The right-hand tail surface of a small aircraft is foam, and its servo sits inside the fuselage. This part joins them. Take the hinge line as the axis, with zero at the root of the fixed tail panel. The surface begins 2.5 mm outboard; there it is 10.4 mm thick at the hinge and thins to 3 mm over a 37 mm chord. Its faces may be recessed by 1 mm.

The pushrod's M2 ball screw sits 17 mm inboard of zero, 15 mm from the hinge line on the surface's upper side, leaning 4° aft of square. A fixed bearing holds a steel pin, 3 mm in diameter and 16 mm long, from 18.6 mm inboard. The surface swings 25° each way, and a stalled servo gives 0.3 N m on a 15 mm arm. One per aircraft, 300 a year.

At stall the rod pushes with 0.3 / 0.015 = 20 N, and the torque has to enter foam without crushing it. So the horn grips both faces with cheeks 25 mm long, 24 mm wide and 1 mm thick. If one cheek took it all, at 12 mm from the hinge, that would be 25 N over 600 mm², or 0.04 MPa. A 2 mm cap joins the cheeks across the root.

A 7 mm shaft leads inboard to the lever. Round the pin's 3.1 mm bore it sees 300 × 3.5 / 227 = 4.6 MPa in torsion. The pin is glued 9 mm deep and sticks out 7 mm for the bearing, right beside the lever, so the rod's pull doesn't bend the surface's own hinges.

The lever is 2 mm thick and leans the 4° that the rod asks for. Cheeks, shaft and lever lie in different planes, which suits powder printing in PA12 and would make an awkward mould.

CAD program (build123d, mm):

```python
"""Starboard tail horn. x runs outboard along the hinge line from the root of the fixed tail panel, y aft, and z out of the surface's underside, so the finished lever points to -z."""

from build123d import *

GLUE = 0.1  # bond line
TE_T = 3
TAIL_SET = 4  # degrees by which the tail surface is set nose down, and the lever leans aft to suit its pushrod
RUDDER_FROM = 2.5
RUDDER = [(RUDDER_FROM, 37, 5.2), (105, 36, 4.5), (190, 35, 3.8), (222, 33.5, 3.1), (240, 31, 2.3), (249, 25, 1.8)]
CUFF_L, CUFF_W, CUFF_T = 25, 24, 1  # the horn's cheeks, let into both faces of the ruddervator
PIVOT_D = 3
PIVOT_L = 16
PIVOT_OUT = 8
ARM_R = 15
ARM_T = 2
HORN_HOLE = 2.2
TAIL_LEVER = -17
UP = (Align.CENTER, Align.CENTER, Align.MIN)


def flap_section(x, chord, radius, edge, drop=0):
    """A control surface's section: a round nose about the hinge, and flat faces to a trailing edge that lies drop below it."""
    with BuildSketch(Plane.YZ.offset(x)) as section:
        with BuildLine():
            ThreePointArc((0, radius), (-radius, 0), (0, -radius))
            Polyline((0, -radius), (chord, -drop - edge / 2), (chord, -drop + edge / 2), (0, radius))
        make_face()
    return section.sketch


def outline(points, plane=Plane.XY, radius=0):
    with BuildSketch(plane) as sketch:
        with BuildLine():
            Polyline(*points, close=True)
        make_face()
        if radius:
            fillet(sketch.vertices(), radius)
    return sketch.sketch


def both(half):
    """A symmetric outline from its half."""
    return [*half, *((-u, v) for u, v in reversed(half) if u)]


TO_PORT = Rotation(0, 90, 0)  # turns z to point along x, which is outboard here


def cuff(play=0):
    """Both cheeks of the tail horn; with play, their seats in the ruddervator."""
    _, chord, radius = RUDDER[0]
    with BuildPart() as cheeks:
        with Locations((RUDDER_FROM - 1, -play, 0)):
            Box(CUFF_L + 1 + play, CUFF_W + 2 * play, 4 * radius, align=(Align.MIN, Align.MIN, Align.CENTER))
        core = [(radius - CUFF_T - play, -1), (TE_T / 2 - CUFF_T - play, chord)]
        extrude(outline([(y, z) for z, y in both(core)], Plane.YZ), 2 * CUFF_L, both=True, mode=Mode.SUBTRACT)
    return cheeks.part


PIVOT_AT = Pos(TAIL_LEVER - PIVOT_OUT, 0, 0) * TO_PORT


def make_port_tail_horn():
    _, chord, radius = RUDDER[0]
    with BuildPart() as horn:
        extrude(flap_section(0.5, chord, radius, TE_T), RUDDER_FROM - 0.5, dir=(1, 0, 0))  # the ruddervator's root cap
        with BuildPart():
            extrude(flap_section(1, chord, radius, TE_T), CUFF_L + RUDDER_FROM, dir=(1, 0, 0))
            add(cuff(), mode=Mode.INTERSECT)
        with Locations(Pos(TAIL_LEVER, 0, 0) * TO_PORT):
            Cylinder(3.5, 1 - TAIL_LEVER, align=UP)
        with BuildSketch(Plane.YZ.offset(TAIL_LEVER).rotated((-TAIL_SET, 0, 0))):  # the lever stands square to its pushrod
            Circle(4.5)
            add(outline([(-4.4, 0), (4.4, 0), (2.9, ARM_R), (-2.9, ARM_R)]))
            with Locations((0, ARM_R)):
                Circle(3)
                Circle(HORN_HOLE / 2, mode=Mode.SUBTRACT)
        extrude(amount=ARM_T / 2, both=True)
        with Locations(PIVOT_AT):
            Cylinder(PIVOT_D / 2 + GLUE / 2, PIVOT_L, align=UP, mode=Mode.SUBTRACT)
    return horn.part


part = make_port_tail_horn()
about = Plane.XY

result = part.mirror(about)
```
